This is the pressure tube and backbone of a horizontal rodless air cylinder. Datum: bore axis, y to the back, z up, mm.
- Piston: 63 H9 bore, 8 bar. Cap faces 612 apart, with 62.85 spigots.
- A piston arm 8 thick, with guides 9.5 wide, leaves forward, 30° above horizontal, along the whole length. An inner band with 45° flanks seals this opening from 35 off the axis inward; a 21 wide outer strip lies flat at 51.5.
- Rail: 69 wide, seat at z = 49, centred on y = 12.5, sixteen M6 at 80 × 40 pitch, 15,000 N downward.
- Each cap: M8 at (33, ±30.5), (−33, −30.5), (−19, 38); 6 mm pin at (36, 42); 9 mm air way at (−37.5, −16.5).
- Sensor hook: front groove at z = −19, neck 4.5, lip 2. Switches 5.1 wide drop in at the back, z = −19.
- 400 a year.

The section is constant over 612 mm, so I extrude it in 6063-T6. The air way, grooves and the 6.8 mm cores for the cap screws all come with the profile.

Air at 8 bar spreads the slot with 0.8 × 63 = 50 N per mm. The back therefore has no hollow, and is 19.5 mm thick level with the bore's axis. One hollow under the rail saves metal and leaves 5 mm to the bore and to the rail seat.

The slot is 10 mm wide, which gives the guides 0.25 mm a side. Its inner edges open into a 45° vee, so pressure seats the band whatever its exact width. The slot is extruded closed, and opened before the bore, vee and rail seat are finished, because the section springs when it is cut.

A 2.5 mm shoulder aligns the rail. Each bore mouth has a chamfer and a shallow 3 mm cone to let the seals in. Hard anodising gives the bore its running surface.

The part in CadQuery (millimetres):

```python
"""Barrel, lying along x. The bore's axis is at y = 0, z = 56, so each z here is 56 more than in the brief."""

import math
import cadquery as cq

BORE = 63
BORE_Z = 56
STROKE = 300
SLOT_ANGLE = 30  # above the horizontal
PITCH = {2: 0.4, 3: 0.5, 4: 0.7, 5: 0.8, 6: 1, 8: 1.25, 10: 1.5}  # ISO 261 coarse
LEAD_IN = 0.5
BARREL_L = STROKE + 312
BARREL_HALF = 51
BARREL_BOTTOM, BARREL_TOP = 9, 105
BARREL_R = 4
SLOT_FACE = 51.5  # the leaning face, from the bore's axis
SLOT_W = 10
SEAT_R, SEAT_FLANK = 35, 6  # the sealing band's seat: a vee of 45 degrees a side, from the slot's walls at this radius out into the bore
BORE_CHAMFER, BORE_LEAD, BORE_LEAD_L = 1, 0.35, 3  # a chamfer and a cone that let the seals in
GROOVE_Z = 37
GROOVE_NECK, GROOVE_LIP, GROOVE_W, GROOVE_DEPTH = 4.5, 2, 8.5, 5.5
BACK_GROOVE_Z = (GROOVE_Z, 96)
SWITCH_NECK, SWITCH_LIP, SWITCH_W = 5.3, 1.2, 6.6  # the back grooves: T-slot 8; the lower one lies over the piston's magnets, for drop-in cylinder switches up to 5.1 wide, and the upper takes their cables
BOTTOM_GROOVE_Y = (-20, 20)
BARREL_WALL, HOLLOW_Y, HOLLOW_Z = 5, (0, 25), 82  # one hollow under the rail; the back is solid, since the air bends it and would open the slot
SHOULDER_H = 2.5  # the rail's reference edge
PASSAGE_D, PASSAGE = 9, (-37.5, 39.5)  # air along the barrel
TIE_Y, TIE_Z = 33, 30.5
TIES = [(TIE_Y, BORE_Z + TIE_Z), (TIE_Y, BORE_Z - TIE_Z), (-TIE_Y, BORE_Z - TIE_Z), (-19, 94)]  # cap screws
TIE_THREAD = 22
CAP_PIN = (36, 98)
CAP_PIN_SLIP = 6.02
CAP_PIN_DEPTH = 11.5
GUIDE_Y = 12.5
RAIL_W = 69
RAIL_PITCH, RAIL_ROWS, RAIL_COUNT = 80, 40, 8
RAIL_THREAD = 11.5
RAIL_HOLES = [((i - (RAIL_COUNT - 1) / 2) * RAIL_PITCH, GUIDE_Y + s * RAIL_ROWS / 2) for i in range(RAIL_COUNT) for s in (-1, 1)]
CAP_X = BARREL_L / 2
SIN, COS = math.sin(math.radians(SLOT_ANGLE)), math.cos(math.radians(SLOT_ANGLE))


def on_slot(across, out):
    """A point of the slot's frame as (y, z)."""
    return across * SIN - out * COS, BORE_Z + across * COS + out * SIN


def both_sides(*points):
    """The points of a section's right half, and their mirror images."""
    return [*points, *((-u, v) for u, v in reversed(points))]


def section():
    """The barrel's near end as a workplane, in (y, z)."""
    return cq.Workplane("YZ", origin=(-CAP_X, 0, 0))


def turned(*points):
    """A solid of revolution about z from (radius, z) points."""
    return cq.Workplane("XZ").polyline(points).close().revolve(360, (0, 0, 0), (0, 1, 0))


def drilled(d, depth, mouth):
    """A blind hole toward -z with the drill's point and a lead-in."""
    return turned((0, 0), (d / 2 + mouth, 0), (d / 2, -mouth), (d / 2, -depth), (0, -depth - d / 2 / math.tan(math.radians(59))))


def tap_drill(d):
    return math.ceil(round((d - PITCH[d]) * 10, 3)) / 10


def drill_depth(depth, pitch):
    return depth + 1.6 * pitch


def tapped(d, depth):
    """A blind thread toward -z with its tapping hole."""
    core = tap_drill(d)
    floor = drill_depth(depth, PITCH[d])
    return turned((0, 0), (d / 2, 0), (d / 2, -depth), (core / 2, -depth), (core / 2, -floor), (0, -floor - core / 2 / math.tan(math.radians(59))))


def t_slot(neck, lip, width):
    """A groove along the barrel, open toward -z."""
    points = both_sides((neck / 2, -1), (neck / 2, lip), (width / 2, lip), (width / 2, GROOVE_DEPTH))
    return section().polyline(points).close().extrude(BARREL_L)


# the outside
knee = BORE_Z + (SLOT_FACE - BARREL_HALF * COS) / SIN
brow = ((BARREL_TOP - BORE_Z) * SIN - SLOT_FACE) / COS
edge = GUIDE_Y + RAIL_W / 2
barrel = (
    section()
    .polyline([
        (-BARREL_HALF, BARREL_BOTTOM),
        (BARREL_HALF, BARREL_BOTTOM),
        (BARREL_HALF, BARREL_TOP + SHOULDER_H),
        (edge, BARREL_TOP + SHOULDER_H),
        (edge, BARREL_TOP),
        (brow, BARREL_TOP),
        (-BARREL_HALF, knee),
    ])
    .close()
    .extrude(BARREL_L)
    .edges("|X").edges("<Z").fillet(BARREL_R)
    .edges(
        cq.selectors.NearestToPointSelector((0, -BARREL_HALF, knee))
        + cq.selectors.NearestToPointSelector((0, BARREL_HALF, BARREL_TOP + SHOULDER_H))
    )
    .fillet(1.5)
)

# the bore and its slot
barrel = barrel.cut(section().center(0, BORE_Z).circle(BORE / 2).extrude(BARREL_L))
slot = both_sides((SLOT_W / 2 + SEAT_FLANK, SEAT_R - SEAT_FLANK), (SLOT_W / 2, SEAT_R), (SLOT_W / 2, SLOT_FACE + 1))
barrel = barrel.cut(section().polyline([on_slot(*p) for p in slot]).close().extrude(BARREL_L))

# the grooves
groove = t_slot(GROOVE_NECK, GROOVE_LIP, GROOVE_W)
barrel = barrel.cut(groove.rotate((0, 0, 0), (1, 0, 0), -90).translate((0, -BARREL_HALF, GROOVE_Z)))
for y in BOTTOM_GROOVE_Y:
    barrel = barrel.cut(groove.translate((0, y, BARREL_BOTTOM)))
switch_groove = t_slot(SWITCH_NECK, SWITCH_LIP, SWITCH_W).rotate((0, 0, 0), (1, 0, 0), 90)
for z in BACK_GROOVE_Z:
    barrel = barrel.cut(switch_groove.translate((0, BARREL_HALF, z)))

# the hollow, the air passage and the cap screws' tapping holes
hollow_top = BARREL_TOP - BARREL_WALL
hollow = (
    section()
    .center(sum(HOLLOW_Y) / 2, (HOLLOW_Z + hollow_top) / 2)
    .rect(HOLLOW_Y[1] - HOLLOW_Y[0], hollow_top - HOLLOW_Z)
    .extrude(BARREL_L)
    .cut(section().center(0, BORE_Z).circle(BORE / 2 + BARREL_WALL).extrude(BARREL_L))
    .edges("|X")
    .fillet(2)
)
barrel = (
    barrel.cut(hollow)
    .cut(section().pushPoints([PASSAGE]).circle(PASSAGE_D / 2).extrude(BARREL_L))
    .cut(section().pushPoints(TIES).circle(tap_drill(8) / 2).extrude(BARREL_L))
)

# the ends
pin_hole = drilled(CAP_PIN_SLIP, CAP_PIN_DEPTH, LEAD_IN)
for s in (-1, 1):  # near, far
    mouth, inward = cq.Vector(s * CAP_X, 0, BORE_Z), cq.Vector(-s, 0, 0)
    lead = cq.Solid.makeCone(BORE / 2 + BORE_LEAD, BORE / 2, BORE_LEAD_L, mouth, inward)
    chamfer = cq.Solid.makeCone(BORE / 2 + BORE_CHAMFER, BORE / 2 - BORE_CHAMFER, 2 * BORE_CHAMFER, mouth, inward)
    threads = cq.Workplane("YZ", origin=(s * CAP_X, 0, 0)).pushPoints(TIES).circle(8 / 2).extrude(-s * TIE_THREAD)
    pin = pin_hole.rotate((0, 0, 0), (0, 1, 0), s * 90).translate((s * CAP_X, *CAP_PIN))
    barrel = barrel.cut(cq.Workplane(obj=lead)).cut(cq.Workplane(obj=chamfer)).cut(threads).cut(pin)

# the rail's threads
rail_thread = tapped(6, RAIL_THREAD).val()
rail_threads = (
    cq.Workplane("XY", origin=(0, 0, BARREL_TOP))
    .pushPoints(RAIL_HOLES)
    .eachpoint(lambda loc: rail_thread.moved(loc), True)
)
result = barrel.cut(rail_threads)
```
